Behind the 2 mm steel front panel of a load carrier, a light line needs a coloured, see-through cover that carries the LED strip and keeps splashes out; 200 a year. From the panel's middle, its inner face is flat for 145 mm each way, then turns 55 degrees at R51 into flats, and the window ends 33 mm past each bend. The window is 14 mm high and rises to 24 mm at its ends, all from one straight lower edge. Behind the panel there are 4.2 mm free below the window, where a camera's hood begins, and 8 mm above its raised ends; the part must hold without visible screws from workshop cold to summer heat.

A plain band 32 mm high covers the window and its raised ends, with a 4 mm lap above and below. That is all the room above the camera's hood. It also reaches 2 mm past the window at each end.

The material is 2 mm tinted acrylic, laser-cut as a straight strip and bent hot over a form at two places. The strip keeps one height, so the window in the steel alone draws the light's shape.

The two laps take foam tape 0.5 mm thick, and the bends are drawn to lie that far behind the steel. Acrylic grows about 0.06 mm per metre and degree more than steel. Over half the 455 mm length and 20 degrees that is 0.27 mm, which the foam can shear; a rigid glue or tight screws would load the acrylic instead.

Those two tapes alone would let splashes in, through a slit between them 0.5 mm wide and 24 mm high at each end. So before the cover goes on, an upright piece of the same tape, cut 2 mm wide and 24 mm long, closes each end; it just fills the 2 mm beside the window.

The model, in FreeCAD:

```python
"""Light lens, drawn in its place on the carrier: x = 0 is the panel's middle, the panel faces -y with its inner face at y = -371, and z is the height over the floor, with the window's lower edge at 84."""

import math
import FreeCAD as App
import Part
from FreeCAD import Vector

HALF_W, HALF_L = 236, 376  # half width and half length of the carrier's body; the panel's outer face lies 3 inside this outline
CUT_ANGLE = 35  # the corners are cut off at this angle to the sides
BODY_PLAN = (HALF_W, HALF_L, 88, 56)  # half width, half length, length of the corner cut, radius at its two ends
PANEL_IN = 3
PANEL_T = 2
LIGHT_Z = 84
LIGHT_END_H = 24
LIGHT_END_U = (28, 44, 52, 59)
LENS_T = 2
LENS_LAP, LENS_TAPE = 4, 0.5  # foam tape along its two long edges holds the lens on the panel, and takes up their unlike expansion
LENS_IN = PANEL_IN + PANEL_T + LENS_TAPE


def on_corner(side, end, inset, u, z, outline=BODY_PLAN):
    """A place on a corner's flat."""
    w, length, cut, r = outline
    a = math.radians(CUT_ANGLE)
    x = w - r + (r - inset) * math.cos(a) - u * math.sin(a)
    y = length - cut - r * math.tan(a / 2) + (r - inset) * math.sin(a) + u * math.cos(a)
    return Vector(side * x, end * y, z)


def front(inset, u, z, outline=BODY_PLAN):
    """The edges of the outline along the front, from u on the right corner's flat to u on the left one's."""
    w, length, cut, r = outline
    a = math.radians(CUT_ANGLE)
    # centre of the radius between the flat and the front
    cx = w - cut * math.tan(a) - r * math.tan((math.pi / 2 - a) / 2)
    cy = length - r
    sides = []
    for side in (1, -1):
        points = [on_corner(side, -1, inset, u, z, outline)]
        for t in (a, (a + math.pi / 2) / 2, math.pi / 2):
            points.append(Vector(side * (cx + (r - inset) * math.cos(t)), -cy - (r - inset) * math.sin(t), z))
        sides.append(points)
    right, left = sides
    return [
        Part.LineSegment(right[0], right[1]).toShape(),
        Part.Arc(right[1], right[2], right[3]).toShape(),
        Part.LineSegment(right[3], left[3]).toShape(),
        Part.Arc(left[3], left[2], left[1]).toShape(),
        Part.LineSegment(left[1], left[0]).toShape(),
    ]


inset = LENS_IN
thickness = LENS_T
u = LIGHT_END_U[0] - 2  # room beside the window for an upright piece of the tape, which closes each end against splashes
z0 = LIGHT_Z - LENS_LAP
z1 = LIGHT_Z + LIGHT_END_H + LENS_LAP

right_end, left_end = [
    Part.LineSegment(
        on_corner(side, -1, inset, u, z0),
        on_corner(side, -1, inset + thickness, u, z0),
    ).toShape()
    for side in (1, -1)
]
profile = Part.Wire([
    *front(inset, u, z0),
    left_end,
    *front(inset + thickness, u, z0)[::-1],
    right_end,
])
wall = Part.Face(profile).extrude(Vector(0, 0, z1 - z0))

result = wall
Part.show(result)
```
